A generator rotor is built from four iron packs in a row, 112 mm in all, and we want a single kind of pack. Each carries 12 magnets of alternating polarity and brings their flux back from pole to pole.

The magnets have a flat base 22 mm wide and 27.8 long, and are 5 mm thick in the middle. Their crowns must run on a 104 mm circle. To smooth the torque, each pack's magnets must stand 2.5° round from those of the pack before it. They are glued on once all four packs are on the shaft, with like poles in a row but for that step.

The shaft is 38.03 mm across, with one straight key 10 mm wide whose top is 22 mm from the axis. Total braking torque is 125 N m and top speed 1,000 rpm. A full pole over the 112 mm carries 2.0 mWb. Keep it light. That makes 6,000 packs a year.

One outline has to serve four angular positions on one key. I give it four keyways, at 0, 92.5, 185 and 277.5°, and each pack goes on by a different one. That produces the 2.5° steps with a single die. A quarter turn is three poles, so the same seat takes a north magnet in one pack and a south in the next: polarity goes by the row on the shaft, not by the arrows. One to four small arrow holes beside the keyways number them for the fitter.

The sheets are 0.5 mm M400-50A, stamped and interlocked to 28 mm. The bore is ground to 38 mm, so a warmed pack slides on and then grips. Keyways are 10.15 mm wide, free on the key.

Twelve flat seats lie 47 mm from the axis, which puts the 5 mm magnets on the 104 mm circle. Low ribs, 0.7 mm above the seats, keep the magnets in place sideways with 0.1 mm of play a side.

Eight 15 mm holes on a 63 mm circle take out 0.3 kg a pack. They leave 8 mm of iron under the seats: 1.0 mWb / (8 x 112 mm²) = 1.1 T.

The model, in CadQuery:

```python
"""Rotor pack."""

import cadquery as cq

POLES = 12
SLOTS = 36
STATOR_BORE = 106
CORE_L = 112
AIR_GAP = 1
MAGNET_T = 5
MAGNET_W = 22
MAGNET_PLAY = 0.1
SEAT_RIB = 2
PACKS = 4
PACK_BORE = 38
PACK_HOLES, PACK_HOLE_D, PACK_HOLE_CIRCLE = 8, 15, 63
MARK, MARK_R, MARK_PITCH = 1.5, 26, 4
PACK_L, SKEW = CORE_L / PACKS, 360 / SLOTS / PACKS
KEYWAY_ANGLES = [k * (360 / PACKS + SKEW) for k in range(PACKS)]
SEAT_R = STATOR_BORE / 2 - AIR_GAP - MAGNET_T
KEY_PLAY = 0.15
ROTOR_KEY = (10, 8, 110)
PACK_KEYWAY = 3.3
stock = 0

pack = (
    cq.Workplane("XY")
    .circle(SEAT_R + SEAT_RIB)
    .circle(PACK_BORE / 2 - stock)
    .extrude(PACK_L)
    # flat magnet seats between low ribs
    .polarArray(SEAT_R + MAGNET_T / 2, 0, 360, POLES)
    .rect(MAGNET_T, MAGNET_W + 2 * MAGNET_PLAY)
    .cutThruAll()
    .polarArray(PACK_HOLE_CIRCLE / 2, 180 / PACK_HOLES + (PACKS - 1) * SKEW / 2, 360, PACK_HOLES)
    .circle(PACK_HOLE_D / 2)
    .cutThruAll()
)

# one to four arrows number the keyways in the order of fitting; all packs go on with them pointing the same way round
keyway_depth = PACK_BORE / 2 + PACK_KEYWAY
for k, a in enumerate(KEYWAY_ANGLES):
    keyway = (
        cq.Workplane("XY")
        .moveTo(0, -keyway_depth / 2)
        .rect(ROTOR_KEY[0] + KEY_PLAY, keyway_depth)
        .extrude(PACK_L)
    )
    arrows = (
        cq.Workplane("XY")
        .pushPoints([(0, -(MARK_R + n * MARK_PITCH)) for n in range(k + 1)])
        .polygon(3, 2 * MARK)
        .extrude(PACK_L)
    )
    for tool in (keyway, arrows):
        pack = pack.cut(tool.rotate((0, 0, 0), (0, 0, 1), a))

result = pack
```
